The handle of a noodle basket is two stainless wires, 3.5 mm thick and 22.5 mm apart, which rise side by side inside the rim and bend outward over it. Design the piece that ties them to the basket.

Take the rim wire's centre plane as height zero. The rim is a hoop of 7 mm stainless wire with an inner radius of 76 mm. Below it hangs a mesh cup whose wall leans inward by 6°; its inner face is at a radius of 76.05 mm at height zero. The mesh itself must carry nothing. The handle wires run on down inside the cup to 60 mm below the rim.

Basket and food put up to 3 N m on this joint, and it is shaken many times an hour in boiling salt water. Nothing may trap food more than it must. One per basket, 800 baskets a year.

Two wires welded straight to a round rim would meet it at two points and crack there when shaken. A curved strip gives both wires a line to be welded along, and gives the rim a long seam.

I cut it from 1.52 mm 304 sheet by laser and roll it to an outer radius of 76 mm, so it nests against the rim's inner side. It spans 36°, about 48 mm of rim, which leaves some 10 mm beyond each handle wire.

It is 26 mm high, from 1 mm above the rim's centre to 25 mm below. Over those 25 mm, 3 N m becomes about 120 N at each end of the wires' welds, which is light work for them. The seam alone passes the 3 N m on to the rim, so its life under shaking is to be tested.

Fitted at the wall's 6° lean, it would clear the mesh by 0.07 mm at the middle of its lower edge, but press its lower corners, rounded as they are, some 0.03 mm into it. I therefore have it welded in at 7°, which leaves about 0.1 mm or more everywhere. The handle's designer is asked to lean the wires' ends by the same 7°, 1° more than the wall, so that they lie along the plate. A jig holds the plate at that lean for welding; the model shows it upright, as it is rolled. It has no holes or folds, but the gap behind it is under 1 mm wide and some 24 mm deep, and starch will lodge there. The basket must be soaked, and flushed there through the mesh from outside.

A hand scrubs the basket, and would catch on square lower corners and on edges as the laser leaves them. The lower corners are therefore rounded to 3 mm, and every edge is deburred before the plate is fitted.

The model, in build123d:

```python
"""Handle plate."""

from build123d import *

def section(*corners, plane=Plane.XZ):
    """A closed outline. A third figure chamfers that corner, or rounds it if it is negative."""
    with BuildSketch(plane) as sketch:
        with BuildLine():
            Polyline(*(c[:2] for c in corners), close=True)
        make_face()
        for x, y, size in (c for c in corners if len(c) > 2):
            corner = sketch.vertices().sort_by_distance((x, y, 0))[0]
            chamfer(corner, size) if size > 0 else fillet(corner, -size)
    return sketch.sketch


def band(inner, outer, low, high):
    return section((inner, low), (outer, low), (outer, high), (inner, high))


RIM_R = 79.5
RIM_D = 7
STAY_R, STAY_T, STAY_ARC, STAY_Z = RIM_R - RIM_D / 2, 1.52, 36, (-25, 1)  # the handle plate is seam welded to the rim, and both wires along it
STAY_CORNER = 3  # its lower corners are round and all its edges deburred, for the hand that scrubs the basket

# Drawn upright, as it is rolled. It is welded in leaning 7 degrees about the rim's wire, 1 more than the mesh's wall.

with BuildPart() as plate:
    revolve(Rot(0, 0, 180 - STAY_ARC / 2) * band(STAY_R - STAY_T, STAY_R, *STAY_Z), Axis.Z, STAY_ARC)
    fillet(plate.edges().filter_by(GeomType.LINE).group_by(Axis.Z)[0], STAY_CORNER)

result = plate.part
```
